We need a wall between the motor and the greased gears of a robot joint, which also carries a ring gear and an encoder reader. Heights are from its rear face, angles from +x.

It slides into a 42.2 mm bore and stands on a spigot of 40.57 mm, 4.6 mm tall; six M2 screws pass through radially at 2.8 mm, from 30°. A 1.5 mm pin in the spigot's side at 120°, 20.2 mm from the axis and from 0 to 4 mm high, must key it against turning. At 0° the spigot has a slot 5 mm wide, through which the reader's lead goes inward. The rotor inside is 40 mm across and ends at 12.8 mm. Its 5 mm pinion goes on forward. The ring gear, 37.97 mm across, lies at 13.7 to 17.9 mm, is keyed by a 1.5 mm pin at 90°, and reacts 1.8 N m.

A 36 mm magnet ring turns at 19.2 to 20.7 mm. The reader, 7 x 3.2 x 0.6 mm with a 3 mm chip 0.9 mm thick, must face it at 0° with a 0.8 mm gap. Its flex lead, 3.5 x 0.12 mm, runs to the rear clear of the rotor. The next part starts at 21.7 mm. Yearly need: 1,500.

Rotor and housing leave little between them: a skirt of 40.6 mm bore and 42.17 mm outside has a 0.79 mm wall and clears the rotor by 0.3 mm. It is turned from 6061-T6 bar. Flats, notches and holes are cut while the skirt is still solid, and it is bored out last, so the thin wall is never milled.

A 0.5 mm partition holds the grease back. Its 6 mm hole clears the pinion by 0.5 mm all round. Ahead of it a 38 mm seat takes the ring gear with room for adhesive, and a groove takes its key.

At 0° a flat 20.75 mm from the axis gives the lead 0.35 mm under the housing and still leaves 0.45 mm of skirt. A notch in the rear edge lets the lead inward, and another at 120° takes the spigot's pin. Higher up, a second flat at 19.7 mm seats the reader, and a 3.1 mm slot lets its chip through to 0.8 mm from the magnet ring. The can ends at 21.4 mm, 0.3 mm short of the next part.

The model, in build123d:

```python
"""Motor can. Stands on the cap's spigot, where the radial screws hold it, and carries the input ring gear and the encoder's reader: all that is wired
goes into the sleeve as one cartridge. Its partition keeps the grease from the motor, and its wall the encoder lead from the rotor."""

import math
from build123d import *

OUTER_D = 45
FOOT_H = 3.5
FEET = 6
FOOT_ANGLE = 30
RIM_H = 2.8  # the rear cap's edge
SLEEVE_H = 31.7
FRONT_H = 1.8
FLANGE_PROUD = 0.5
RADIAL_Z = 9.1
LEAD = 0.3
SLIP = 0.03
BOND = 0.05
LOOSE = 0.1  # holes that must not locate
END_PLAY = 0.05  # each side of a planet's bearings
M2_CLEAR = 2.2
OUT_BEARING = dict(bore=4, od=8, width=2, inner=5.3, outer=6.7, ball=1.2, balls=7, play=0.008)  # MR84
IN_RING_H = 4.2
OUT_RING_H = 5.1
IN_RING_D = 38
OUT_WASHER_T = 0.7
KEY_D, KEY_L = 1.5, 4  # the small pins that key stator, motor can and input ring gear
KEY_HOLE = KEY_D + BOND
IN_KEY_ANGLE = 90
CAN_KEY_ANGLE = 120
BORE = 42.2
MAIN_SEAT_H = 3.5
SHOULDER_H = 1.4
CAN_D, CAN_BORE, CAN_MOUTH, CAN_GAP = BORE - SLIP, 40.6, 38.2, 0.3
PARTITION_T, PARTITION_HOLE = 0.5, 6
WAY_R, WAY_W, WAY_H = 20.75, 5, 2.2  # the encoder lead's way at +x: a flat down the can, and a notch in its skirt
FLANGE_H = 7
PLATE_T = 1.8
CODE_RING_D = 36
STAGE_GAP = 0.3
TROUGH_D = 35
READER_H = 3.2
CHIP_W = 3
CHIP_T = 0.9
SENSE_GAP = 0.8
READER_R = CODE_RING_D / 2 + SENSE_GAP + CHIP_T
Z_SEAM = FOOT_H + RIM_H
Z_FRONT = Z_SEAM + SLEEVE_H
Z_FACE = Z_FRONT + FRONT_H + FLANGE_PROUD
Z_MAIN = Z_FRONT - MAIN_SEAT_H
Z_FLANGE = Z_FACE - FLANGE_H
Z_SHOULDER = Z_MAIN - SHOULDER_H
Z_OUT_RING = Z_SHOULDER - OUT_RING_H
Z_OUT_BEARING = Z_FLANGE - OUT_WASHER_T - END_PLAY - 2 * OUT_BEARING["width"]
Z_CARRIER = Z_OUT_BEARING - END_PLAY - OUT_WASHER_T - PLATE_T
Z_IN_CARRIER = Z_CARRIER - STAGE_GAP - PLATE_T
Z_IN_RING = Z_IN_CARRIER + STAGE_GAP - IN_RING_H  # it stands higher than the pinion, and meets the planets first
Z_PARTITION = Z_IN_RING - PARTITION_T
Z_READER = Z_OUT_RING - CAN_GAP - READER_H
CAN_H, SKIRT_H, CAN_FLOOR = Z_OUT_RING - CAN_GAP - Z_SEAM, Z_PARTITION - Z_SEAM, Z_IN_RING - Z_SEAM
UP = (Align.CENTER, Align.CENTER, Align.MIN)
OUTWARD = (Align.MIN, Align.CENTER)


def polar(r, angle):
    return r * math.cos(math.radians(angle)), r * math.sin(math.radians(angle))


def spaced(count, start=0):
    return [start + k * 360 / count for k in range(count)]


def rims(builder, *places):
    """The circular edges at each (diameter, height)."""
    circles = builder.edges().filter_by(GeomType.CIRCLE)
    return [e for e in circles for d, z in places if abs(2 * e.radius - d) < 1e-4 and abs(e.arc_center.Z - z) < 1e-4]


def radial_places(z):
    """On the wall above each foot, with z pointing outward."""
    return [Location(Plane((*polar(OUTER_D / 2, a), z), x_dir=(0, 0, 1), z_dir=(*polar(1, a), 0))) for a in spaced(FEET, FOOT_ANGLE)]


seat_top, reader_z = CAN_FLOOR + IN_RING_H, Z_READER - Z_SEAM
with BuildPart() as can:
    with BuildSketch(Plane.XZ):
        Polygon((CAN_BORE / 2, 0), (CAN_D / 2, 0), (CAN_D / 2, CAN_H), (CAN_MOUTH / 2, CAN_H), (CAN_MOUTH / 2, seat_top + LEAD), (IN_RING_D / 2, seat_top),
                (IN_RING_D / 2, CAN_FLOOR), (PARTITION_HOLE / 2, CAN_FLOOR), (PARTITION_HOLE / 2, SKIRT_H), (CAN_BORE / 2, SKIRT_H), align=None)
    revolve(axis=Axis.Z)
    chamfer(rims(can, (CAN_D, CAN_H), (CAN_MOUTH, CAN_H), (CAN_BORE, 0)), LEAD)
    for r, z in ((WAY_R, 0), (READER_R, reader_z)):  # the flat that the lead is stuck to, and the reader's seat
        with Locations((r, 0, z)):
            Box(WAY_W, CAN_D, CAN_H, align=(*OUTWARD, Align.MIN), mode=Mode.SUBTRACT)
    with Locations((0, 0, reader_z)):  # the window that takes the reader's chip
        Box(CAN_D, CHIP_W + LOOSE, READER_H, align=(*OUTWARD, Align.MIN), mode=Mode.SUBTRACT)
    with PolarLocations(IN_RING_D / 2, 1, IN_KEY_ANGLE):
        with Locations((0, 0, CAN_FLOOR)):
            Cylinder(KEY_HOLE / 2, CAN_H, align=UP, mode=Mode.SUBTRACT)
    for angle, width, height in ((0, WAY_W, WAY_H), (CAN_KEY_ANGLE, KEY_HOLE, KEY_L + LEAD)):
        with PolarLocations(TROUGH_D / 2, 1, angle):
            Box(WAY_W, width, height, align=(*OUTWARD, Align.MIN), mode=Mode.SUBTRACT)
    with Locations(*radial_places(RADIAL_Z - Z_SEAM)):
        Hole(M2_CLEAR / 2, OUTER_D - CAN_BORE)

result = can.part
```
